In a welding-wire feeder, two levers each press a ball bearing onto the wire above a driven roll; 800 are needed a year. Take the pivot as datum, x outward, y up. The pivot is an 8 mm shoulder screw whose 10 mm shoulder also holds a 1.5 mm shim and a wave washer of 0.5 mm strip. The pressure bearing, 8 x 24 x 8, sits at (22, -9.4) on an M8 screw. A hand-tightened M5 eye bolt pulls down at x = 52, its axis 7.5 beside the lever's face on the bearing's side, its flat nose resting 8 above the pivot; allow 100 N. A block stands under it from x = 43 to 61, up to y = -2. The second lever's pivot is 20 away on the other side, and the two swing opposite ways from the same plane.

I want one piece for both sides, so the lever is a flat plate with every hole right through; turned over, it serves the other hand. It is laser-cut from 8 mm S235, and is zinc plated. With a 1.5 mm shim and the washer pressed flat it would fill the pivot's 10 mm shoulder and have no play, and such plate can be some 0.3 mm over size, so the screw would clamp the lever. I therefore ask the pivot's designer for a 1 mm shim on the shoulder, which leaves the washer at least 0.7 mm to spring in.

The pivot hole is reamed to 8 mm, and the bearing's screw has an M8 thread 8 mm long. For the eye bolt I press in two 4 mm pins, 22 mm long and 9.4 mm apart at y = 6, which stand out 14 mm on the bearing's side. They leave a 5.4 mm gap, so the bolt swings in sideways and its nose rests on both pins.

A pull of 100 N at 52 mm presses the bearing with 100 × 52 / 22 = 236 N. Counting only the metal above the M8 thread, the plate bears 3,000 / 284 = 11 MPa. The bolt pulls 11.5 mm off the plate's middle and so twists it too: at the hollow, where it is 9.5 mm high, that adds a shear of 1,150 / (0.22 × 9.5 × 8²) = 9 MPa, still little for S235. The pivot end has an 8 mm radius, which leaves 4 mm to the other lever. A hollow in the lower edge clears the block by nearly 3 mm.

CAD program (CadQuery, mm):

```python
"""Pressure lever. The pivot's axis is X, and the plate lies from X = 0 to 8; the brief's x is Y here, and its y is Z."""

import math
import cadquery as cq


def grid(us, vs):
    return [(u, v) for v in vs for u in us]


J4_UP = 170
FEED_Y = 8
FEED_SPAN = 32
WIRE_D = 1.2
LUGS = (FEED_Y - 62, FEED_Y + 62)
LEVER_PIVOTS = grid((FEED_Y - 10, FEED_Y + 10), (192,))
LEVER_T = 8
FORK_PINS = [(LUGS[1] - LEVER_PIVOTS[1][0] + side * 4.7, 6) for side in (-1, 1)]
PRESSURE_ROLL = (8, 24, 8)


def tangents(outline):
    """An outline is a list of circles (u, v, radius) with a belt drawn anticlockwise round them; a negative radius is a hollow.
    For each circle: where the belt meets it and where it leaves."""
    circles = [(cq.Vector(u, v), r) for u, v, r in outline]
    normals = []
    for (a, ra), (b, rb) in zip(circles, circles[1:] + circles[:1]):
        run, lean = (b - a).normalized(), (ra - rb) / (b - a).Length
        normals.append(run * lean + cq.Vector(run.y, -run.x) * math.sqrt(1 - lean**2))
    return [(c + normals[k - 1] * r, c + normals[k] * r) for k, (c, r) in enumerate(circles)]


def sketch(outline, plane):
    turns = tangents(outline)
    start = turns[0][1]
    belt = cq.Workplane(plane).moveTo(start.x, start.y)
    for meet, leave in turns[1:] + turns[:1]:
        belt = belt.lineTo(meet.x, meet.y).tangentArcPoint((leave.x, leave.y), relative=False)
    return belt.close()


LEVER_ROLL = (FEED_SPAN - 10, J4_UP + WIRE_D / 2 + PRESSURE_ROLL[1] / 2 - LEVER_PIVOTS[0][1])
LEVER = [(0, 0, 8), (*LEVER_ROLL, 8), (43, -6.2, -7), (*FORK_PINS[1], 5)]


def make_pressure_lever():
    return (
        sketch(LEVER, "YZ")
        .extrude(LEVER_T)
        # pivot
        .pushPoints([(0, 0)])
        .circle(8 / 2)
        .cutThruAll()
        # pressure roll, M8
        .pushPoints([LEVER_ROLL])
        .circle(8 / 2)
        .cutThruAll()
        # fork pins
        .pushPoints(FORK_PINS)
        .circle(4 / 2)
        .cutThruAll()
    )


result = make_pressure_lever()
```
